In a hollow joint drive, the leads need a guard against the fast rotor round them. The guard turns with the slow output and also carries the output's encoder ring, which weighs 8 g. Fifty a year.

Measured back from a stop in the output flange, the guard is held in a 20 mm bore from 20 to 31 mm. The rotor's lip seal, for a 20 mm shaft, runs on it from 41.5 to 44.5 mm, and a polymer bush of 20.1 mm bore from 97 to 105 mm. The encoder ring, also of 20 mm bore, sits at the rear end and stops it at 107.3 mm. Between seal and bush the rotor's bore is 21 mm.

The rotor turns at up to 4,400 rpm and the output at 55. There is gear grease on one side of the seal. In the fullest drive, four power cores of 4.2 mm, two signal leads of 3 mm and one lead of 4 mm lie loose inside, and twist as the joint moves. They must not chafe.

Seal and bush rub at π × 0.02 × 73 = 4.6 m/s, and bare aluminium would wear. A steel tube would stand it, but weighs three times as much. I take drawn 6061 tube, turn the outside to 19.95 mm and hard anodise it. The layer adds 0.025 mm to the diameter and gives both a hard track.

The wall is just under 1 mm. That leaves an 18 mm bore. At worst the leads fill about a third of it, so they have room to lie in a helix when the joint twists them. A thicker wall would only take that room away, since the tube carries no more than friction and a light ring.

It is 107.3 mm long and plain from end to end, so it slides in from the rear and is glued into the output's bore. All edges are broken by 0.2 mm, and the tubes are tumbled before anodising, so the ends spare the leads' insulation.

The model, in OpenSCAD:

```openscad
// Cable tube L. The stop in the output flange is at z = 13, and the tube runs back from it toward -z.

$fn = 96;

PILOT_HEIGHT = 2;
RUNNING_GAP = 1;  // between the plates of two links
HUB_RECESS = 1.5;
TUBE_WALL = 0.975;  // after turning; the anodise builds the journal up by 0.025
RING_GAP = 1.3;
// lips of the output flange and of the encoder ring, against the cable tube's ends
TUBE_STOP = 1.5;
RING_STOP = 0.4;

plate = 12;  // thickness of the links' plates
way = 18;  // cable bore
roller_width = 13;  // crossed roller bearing
seat = 4;  // thickness of the flexspline's seat
cup = 22;  // length of the set
ball_width = 7;  // rotor bearings
motor_stack = 13;
motor_overhang = 5.5;  // overhang of the windings
shield = [2, 4];  // spigot, flange
brake_length = 13;
board_gap = 6;  // gap to the brake

// Heights of the faces along the axis, from the output back.
z_roller = PILOT_HEIGHT - roller_width;
z_cup = z_roller - seat;
z_spline_back = z_cup - cup;
z_front_ball = z_spline_back - 2;
z_wall = z_front_ball - ball_width;
z_stack = z_wall - 0.5 - motor_overhang;
z_stack_back = z_stack - motor_stack;
z_shield = z_stack_back - motor_overhang - 0.5;
z_barrel_end = z_shield - shield[0];
z_brake = z_barrel_end - shield[1];
z_brake_back = z_brake - brake_length;
z_board = z_brake_back - board_gap;

output_face = plate + RUNNING_GAP + HUB_RECESS;
tube_ends = [z_board + RING_GAP + RING_STOP, output_face - TUBE_STOP];

// A turned ring, with its corners broken.
module ring(bore_d, outside, z0, z1, edge = 0.3) {
    ri = bore_d / 2;
    ro = outside / 2;
    rotate_extrude()
        polygon([
            [ri + edge, z0], [ro - edge, z0],
            [ro, z0 + edge], [ro, z1 - edge],
            [ro - edge, z1], [ri + edge, z1],
            [ri, z1 - edge], [ri, z0 + edge]
        ]);
}

ring(way, way + 2 * TUBE_WALL, tube_ends[0], tube_ends[1], 0.2);
```
